Two of these, one on each side, join the hand lever of a heat press to its arm and form the last member of a toggle.

Requirements:
- Connect two parallel shafts, each 13.95 mm in diameter, at 99.0 mm centres.
- Turn on both shafts with little play, since play here shifts the point where the toggle stops. The shafts float, and turn in PTFE-lined bushes in the lever and the arm.
- Fit in a 5.3 mm space along each shaft, between a 25 mm nylon spacer and a 25 mm nylon washer, and give both a full face to run on.
- Carry 4.1 kN of compression at full pressing force, 80,000 times.
- Indoor use, in sight of the user and near the hands.
- 4,000 a year.

The load is plain compression, so a flat plate does the job. In 4.76 mm S355 it leaves about 0.5 mm of side play in the 5.3 mm space.

The ends are 25 mm across, matching the nylon washers. Each hole is reamed to 14 mm, 0.05 mm over the shaft, because a laser-cut bore would not hold that fit. Bearing pressure is 4,100 / (14 × 4.76) = 62 MPa. That is high for dry steel that slides, but the shafts' bushes rub less than these bores, so the turning happens there.

A slot 7.5 mm wide and 57.5 mm long runs along the middle. The two strips beside it keep 17.5 × 4.76 = 83 mm², so they carry 49 MPa. The slot stops about 14 mm short of each hole.

The outline has no sharp corners. After cutting and reaming, the link is tumbled to take off the burrs and powder coated with the bores masked.

CAD program (OpenSCAD, mm):

```openscad
// Link.

$fn = 96;

PLATE = 4.76;
ARM_PIVOT = [0, 192];
LEVER_PIVOT = [20, 290];
TOGGLE = 4.5; // degrees short of straight when the press is closed
CRANK = 98;
LINK_W = 25;
PIVOT_BORE = 14;
LINK_PIN = [193, 4];

// From the lever's pivot to the arm's link pin.
toggle_line = ARM_PIVOT + LINK_PIN - LEVER_PIVOT;

LINK = norm(toggle_line) / cos(TOGGLE / 2) - CRANK;

module slot(length, width) {
    hull()
        for (side = [-1, 1])
            translate([side * (length - width) / 2, 0])
                circle(d = width);
}

module link() {
    translate([LINK / 2, 0, 0])
        linear_extrude(PLATE)
            difference() {
                slot(LINK + LINK_W, LINK_W);
                slot(50 + 7.5, 7.5);
                for (side = [-1, 1])
                    translate([side * LINK / 2, 0])
                        circle(d = PIVOT_BORE);
            }
}

link();
```
